The ABS shell of a benchtop unit is screwed to its steel floor plate from below. Its 4 mm wall is too thin for a screw, so blocks cemented inside it take the threads.

Datum: the floor plate's top, where it meets the shell's inner face.

- Each block sits in a recess in the wall, 1.5 mm deep. The recess is 20.8 mm wide at the floor and 20.3 mm at the top, where a ledge closes it at 24 mm. The wall leans inward by 0.55°.
- The block must fill the height from plate to ledge, because it sets the shell's level.
- M4 × 10 screw, through the 3 mm plate, 8 mm in from the wall; undone whenever the shell comes off.
- Load: 100 N pulling the block down, when the unit is lifted by its shell.
- It lies in the wiring space, so it must be flame-retardant.
- Needed: 900 a year.

It must bond to ABS with solvent cement and resist flame, so it is ABS V0 too. The shape is small and simple, and 900 a year can be printed without a tool.

The block is 20 mm wide and 24 mm high, so it stops on the ledge and the plate stops on it. Its back leans with the wall and enters the recess by 1.5 mm. 100 N at the screw, 9.5 mm from the bond, gives 950 Nmm. Over a 20 × 24 mm face that is 0.5 MPa of peel, a light load for a cemented joint.

Repeated service would wear out a plastic thread, so a 5.6 mm hole, 9.6 mm deep, takes a brass heat-set insert. The block reaches 14 mm inward, which leaves 3.2 mm of wall in front of that hole. Above half height the front slopes back to 4 mm, since nothing there carries load.

The part in CadQuery (millimetres):

```python
"""Skirt block. Pushed up against the ledge of its seat, and cemented there. The floor plate stops on six such blocks."""

import math
import cadquery as cq

PILOT_EXTRA = 1.5
EDGE = 0.5  # broken edges and lead-ins
WALL = 4
DRAFT = 0.55
BLOCK_W, BLOCK_L, BLOCK_H, BLOCK_SCREW_X = 20, 14, 24, 8  # cemented inside the skirt
BLOCK_SUNK = 1.5
INSERT_HOLE, INSERT_L = 5.6, 8.1  # M4 heat-set insert

BLOCK_LEAN = BLOCK_H * math.tan(math.radians(DRAFT))

section = [
    (-BLOCK_SUNK, 0),
    (BLOCK_L - EDGE, 0),
    (BLOCK_L, EDGE),
    (BLOCK_L, BLOCK_H / 2),
    (WALL, BLOCK_H),
    (BLOCK_LEAN - BLOCK_SUNK, BLOCK_H),
]
block = (
    cq.Workplane("XZ")
    .polyline(section)
    .close()
    .extrude(BLOCK_W / 2, both=True)
    .faces("<Z")
    .workplane(origin=(BLOCK_SCREW_X, 0, 0))
    .hole(INSERT_HOLE, INSERT_L + PILOT_EXTRA)
)

result = block
```
